The record player's arm tilts between two pivot screws. This is the right-hand one, which also serves as the axle of the stylus-force dial. 50,000 a year.

Distances run along the tilt axis from the arm's upright axis. The arm's block holds a 682 ball bearing (2 × 5 × 1.5 mm, inner ring 3 mm across) from 8.45 to 9.95 mm. The dial, with a 2.7 mm bore, turns between 10.15 and 17.2 mm. The gimbal's post, tapped M4, runs from 17.3 to 23.7 mm at its foot; its draft leaves 17.7 to 23.3 mm at the height of the screw.

On assembly the screw is set until the arm has no end play but still tilts freely, and thread lock then holds it. The outer end is in plain sight and shouldn't invite a screwdriver. The arm weighs about 100 g; allow 5 N across the screw for jolts.

Everything sits on one axis, so this is a turned part, in C45 steel with nickel plating because it is seen.

The tip is 1.98 to 1.99 mm across, measured over the plating, and 1.5 mm long, to slip into the bearing's bore with 0.002 to 0.02 mm of play. A full 2 mm would leave no clearance there: the bore may be 0.008 mm under size, and a tight tip would load the balls as the screw is driven in. Behind it a 2.5 mm stem forms a shoulder that presses on the 3 mm inner ring and stays clear of the outer one. The same stem carries the dial with 0.2 mm of play.

The M4 thread starts just inside the post. The 7.5 mm head stands at least 0.4 mm clear of the post, so the bearing, not the head, stops the screw and all end play can be taken up. A relief behind the thread lets the die run out. Two 1.2 mm holes in the head take a pin spanner.

The stem is weakest where it meets the thread: 5 N × 8.6 mm over 1.53 mm³ is 28 MPa.

The model, in CadQuery:

```python
"""Dial screw."""

import cadquery as cq

POST_X = (17.3, 23.7)
BLOCK_X = (-17, 10)
STEM, PIVOT_BEARING = 2.5, (2, 5, 1.5)  # the pivot screws are set up against two ball bearings
BEARING_X = BLOCK_X[0] + 0.05, BLOCK_X[1] - 0.05
TIP_D = 1.985  # 1.98 to 1.99 over the plating, to slip into a bore of 1.992 to 2.000

SCREW_SEAT, SCREW_HEAD, SCREW_END = POST_X[1] + 0.1, 7.5, 29.6  # the heads stand clear of the posts, so the screws take up all end play
SCREW_RELIEF, KEY_HOLES, KEY_D, KEY_DEPTH = (1.5, 2, SCREW_SEAT - 1.1, SCREW_SEAT), [(-2.3, 0), (2.3, 0)], 1.2, 2


def pivot_profile(shoulder):
    r, end = TIP_D / 2, shoulder - PIVOT_BEARING[2]
    relief_r, thread_r, relief_z0, relief_z1 = SCREW_RELIEF
    return [
        (0, end), (r - 0.3, end), (r, end + 0.3), (r, shoulder),
        (STEM / 2, shoulder), (STEM / 2, POST_X[0] + 0.5),
        (1.5, POST_X[0] + 0.5), (thread_r, POST_X[0] + 1),
        (thread_r, relief_z0), (relief_r, relief_z0), (relief_r, relief_z1),
        (SCREW_HEAD / 2, SCREW_SEAT), (SCREW_HEAD / 2, SCREW_END), (0, SCREW_END),
    ]


shoulder = BEARING_X[1]

result = (
    cq.Workplane("XZ")
    .polyline(pivot_profile(shoulder))
    .close()
    .revolve(360, (0, 0), (0, 1))
    .faces(">Z")
    .workplane(origin=(0, 0, SCREW_END))
    .pushPoints(KEY_HOLES)
    .hole(KEY_D, KEY_DEPTH)
)
```
